A shutter in an ultra-high-vacuum chamber swings its 30 g blade through 70° in 0.15 s, and this part carries the turn from a magnet rotor to the blade. Distances count from the sealing face of the port: outside it, a closed housing ends at 112 mm, bushes of 8.25 mm bore lie from -1 to 11.2 mm and from 102 to 112 mm, and the rotor's hub, of 8.04 mm bore, fills the space between them; 116 mm inside it sits the blade, 0.5 mm thick with a slot of 8.2 × 5.6 mm, whose weight acts about 60 mm aside. The drive gives 0.12 N m, the shaft passes a 14 mm opening in a lining, the blade must come off from inside the chamber, and six shafts a machine, or 72 a year, run dry at 5e-11 mbar after bakes at 200 °C.

Dry bushes need a smooth, round journal, so the shaft is 304L bar ground to 8 mm over its whole length. The hub slides on with 0.04 mm of play and is welded there.

It is 227.4 mm long and ends 1 mm short of the housing's closed end, so it can't rub there.

At the blade, two flats 5.5 mm apart form a tenon that enters the slot and fixes the blade's angle. The tenon is 0.4 mm high, less than the blade's 0.5 mm, so a screw clamps the blade and not the tenon. The M4 thread in the shaft's end lets the blade come off from inside. A 1.5 mm cross hole at its bottom lets out trapped gas, which would otherwise leak slowly into the vacuum.

Stress is low even round the thread: 16 × 120 × 8 / (π × (8⁴ - 4⁴)) = 1.3 MPa. The blade's weight bends the 115 mm overhang by only about 0.004 mm.

The model, in build123d:

```python
"""Shutter shaft."""

from build123d import *

SHUTTER_INSIDE = 116
THIMBLE_DEPTH = 112
SHUTTER_SHAFT_D = 8
CUT = Mode.SUBTRACT


def discs(d, z0, z1, at=((0, 0),), plane=Plane.XY, bore=0, mode=Mode.ADD):
    """Round bosses or tubes at those points of the plane, from z0 to z1 along its normal."""
    with BuildSketch(plane.offset(z0)) as sketch:
        with Locations(*at):
            Circle(d / 2)
            if bore:
                Circle(bore / 2, mode=CUT)
    extrude(sketch.sketch, z1 - z0, dir=plane.z_dir, mode=mode)


def holes(d, z0, z1, at=((0, 0),), plane=Plane.XY):
    discs(d, z0, z1, at, plane, mode=CUT)


def pads(w, h, z0, z1, r=0, at=((0, 0),), plane=Plane.XY, mode=Mode.ADD):
    """Rectangular pads or pockets with corners of radius r."""
    with BuildSketch(plane.offset(z0)) as sketch:
        with Locations(*at):
            RectangleRounded(w, h, r) if r else Rectangle(w, h)
    extrude(sketch.sketch, z1 - z0, dir=plane.z_dir, mode=mode)


TENON, TENON_H = 5.5, 0.4  # two flats on the shaft's end key the blade
inside = SHUTTER_INSIDE

with BuildPart() as part:
    discs(SHUTTER_SHAFT_D, -inside - TENON_H, THIMBLE_DEPTH - 1)
    pads(10, 4, -inside - TENON_H, -inside, 0, [(0, s * (TENON / 2 + 2)) for s in (-1, 1)], mode=CUT)
    holes(4, -inside - TENON_H, 13 - inside)
    holes(1.5, 0, SHUTTER_SHAFT_D, [(0, 13 - inside)], Plane.XZ)  # vents the thread

result = part.part
```
